On top of a drone's plastic dome, a satellite receiver with a compass stands on a thin mast. The piece wanted here joins the mast to the craft.

- Datum: the top of a 2 mm laminate plate glued under the dome, on the mast's axis.
- The dome's skin is 1.2 mm thick there, with a 12.6 mm hole. The dome must carry none of the mast's load.
- An M3 × 10 screw with a 0.8 mm washer comes up through a 3.2 mm hole on the axis.
- A 2 × 6 mm dowel stands in the plate, 4 mm in front of the axis, flush with its underside.
- The mast is a carbon tube of 4 mm outside diameter, glued in.
- The compass must point within 3° of straight ahead, also after dismantling.
- Load: about 3.5 N sideways, 60 mm up, in a hard landing.
- No magnetic material. 30 a year, outdoors.

The foot passes through the dome and stands on the plate itself, so the skin carries nothing. A 12 mm base leaves 0.3 mm all round in the dome's hole.

The landing load is 3.5 N × 60 mm = 0.21 N m. Over the base's 6 mm radius that pulls 35 N on the M3 screw, which is little. The screw reaches 10 − 0.8 − 2 = 7.2 mm into an 8 mm thread.

Above the base a cone narrows the foot to 7 mm. From the top an 8 mm deep socket of 4.1 mm takes the tube, two diameters deep with a film of glue. The foot is 16 mm high in all.

The dowel's hole is 2.05 mm wide and 4.5 mm deep. Play at screw and dowel is 0.15 mm at most, over 4 mm, so the compass stays within about 2° of straight ahead.

A 6 mm dowel may be 0.25 mm over length and then stands 4.25 mm out of the plate. In a hole only 4 mm deep it would hold the foot off the plate and tip the mast. The depth of 4.5 mm still leaves 0.3 mm of metal between the hole and the cone.

I turn it from 6061 bar, which is non-magnetic, and drill the dowel hole in a jig.

The model, in build123d:

```python
"""Mast foot."""

from build123d import *

THICK = 2
MAST_D = 4
MAST_FOOT = 16
MAST_SOCKET = 8
MAST_BASE = 12
MAST_PIN, MAST_PIN_AT, MAST_PIN_HOLE = (2, 6), (0, -4), 2.05  # a dowel keeps the compass's heading


def section(points):
    """The half section (r, z) of a round piece."""
    return Face(Wire.make_polygon([(r, 0, z) for r, z in points]))


def solid_section(outside):
    return section([(0, outside[0][1]), *outside, (0, outside[-1][1])])


def rod(d, z0, z1, mode=Mode.ADD):
    with Locations((0, 0, min(z0, z1))):
        Cylinder(d / 2, abs(z1 - z0), align=(Align.CENTER, Align.CENTER, Align.MIN), mode=mode)


def bore(d, z0, z1):
    rod(d, z0, z1, Mode.SUBTRACT)


def step(d, z0, z1, low=0.0, high=0.0):
    """One diameter of a turned outside, with its chamfers."""
    r = d / 2
    return [(r - low, z0)] * bool(low) + [(r, z0 + low), (r, z1 - high)] + [(r - high, z1)] * bool(high)


MAST_FOOT_OUTSIDE = step(MAST_BASE, 0, 4) + step(7, 6.5, MAST_FOOT, high=0.5)

with BuildPart() as p:
    revolve(solid_section(MAST_FOOT_OUTSIDE), Axis.Z)
    Hole(3 / 2)
    bore(MAST_D + 0.1, MAST_FOOT - MAST_SOCKET, MAST_FOOT)
    with Locations(MAST_PIN_AT):
        bore(MAST_PIN_HOLE, 0, MAST_PIN[1] - THICK + 0.5)  # clears a dowel that is over length

result = p.part
```
